- Holds a guide roller away from a lift carriage's side plate, so that it can run on the face of a mast tube.
- Datum: the plate's outer face. The tube's face begins 14 mm from it, after which comes a 1 mm corner radius. Side play can bring the tube 0.5 mm nearer or take it 0.5 mm further away.
- Roller: ball bearing 5 x 16 x 5 mm. Only its inner ring may be touched.
- One M5 screw passes through roller, spacer and plate, with about 5 kN of preload.
- The roller presses across the screw with 240 N; allow 400 N for jolts.
- 16 a year.

At 16 mm long, the spacer starts the roller 2 mm inside the tube's edge, past the corner radius even with side play.

The roller's middle is then 18.5 mm from the plate, so a 400 N jolt gives 7.4 N m at the foot. The joint stays closed only while preload outweighs that. A straight 8 mm sleeve would open at 5,000 x (8² + 5.2²)/(8 x 8) = 7.1 N m, just too soon. A 15 mm foot holds to 10.5 N m.

The broad part must still clear the tube when play lets the tube come closer. At 15 mm it is smaller than the 16 mm roller, so it cannot rub on the track. For the last 2.5 mm it steps down to an 8 mm nose, which bears on the inner ring only.

It is turned from 6061 bar with a 5.2 mm bore, all in one chucking.

The part in OpenSCAD (millimetres):

```openscad
// Long guide spacer. A broad foot for the roller's overhang, and a nose that bears on the inner ring only.

$fn = 96;

GUIDE_SPACER = 8;
GUIDE_SPACER_BORE = 5.2;
LONG_GUIDE_SPACER = 15;
LONG_GUIDE_SPACER_L = 16;
SPACER_NOSE_L = 2.5;

eps = 0.01;

difference() {
    union() {
        cylinder(d = LONG_GUIDE_SPACER, h = LONG_GUIDE_SPACER_L - SPACER_NOSE_L);
        cylinder(d = GUIDE_SPACER, h = LONG_GUIDE_SPACER_L);
    }
    translate([0, 0, -eps])
        cylinder(d = GUIDE_SPACER_BORE, h = LONG_GUIDE_SPACER_L + 2 * eps);
}
```
